A 50 g toy quadcopter stands on four hollow plastic legs. Each needs a foot that grips smooth floors and does not scratch them. Sizes in mm from the leg's flat end.
- The end face is 5.2 across, with a 2.2 hole through its middle.
- The leg's floor is 0.95 thick. Above it a room 4.5 across is free for 2.5; wires lie higher up.
- Fitted by hand from below, once, without glue. It must stay on in play.
- In a fall of 1 m the whole toy may land on one foot, with 0.5 J.
- Dust and hair on the floor; 10 to 35 °C.
- 800,000 a year.

Grip on smooth floors and a fit without glue both ask for a soft material, so the foot is a thermoplastic elastomer (TPE), injection moulded.

The pad is 5 mm across, just inside the leg's end face, and 0.8 mm thick, with its lower edge rounded to 0.5 mm. It softens the first contact, but it is too thin to take 0.5 J; most of a hard fall goes on into the leg.

A 2.2 mm stem fills the hole and is as long as the leg's floor is thick, 0.95 mm. Above it a barb stands out 0.3 mm all round and rests on the floor's inner face. Its tip tapers to 1.6 mm, so a thumb can push it through. It ends 1.2 mm above the floor, well below the wires. The same softness lets the barb strip out of a plain mould without slides.

CAD program (CadQuery, mm):

```python
"""Foot, stem up. z = 0 is the pad's underside; the leg's flat end, from which the brief measures, is at z = LEG_END."""

import cadquery as cq

WALL = 0.95
LEG_END = 0.8
FOOT_D, FOOT_STEM, FOOT_BARB = 5, 2.2, 0.3


def make_foot():
    neck, barb = LEG_END + WALL, FOOT_STEM / 2 + FOOT_BARB
    return (
        cq.Workplane("XZ")
        .polyline([(0, 0), (FOOT_D / 2, 0), (FOOT_D / 2, LEG_END), (FOOT_STEM / 2, LEG_END), (FOOT_STEM / 2, neck), (barb, neck), (barb, neck + 0.25), (0.8, neck + 1.2), (0, neck + 1.2)])
        .close()
        .revolve(360, (0, 0), (0, 1))
        .faces("<Z")
        .edges()
        .fillet(0.5)
    )


result = make_foot()
```
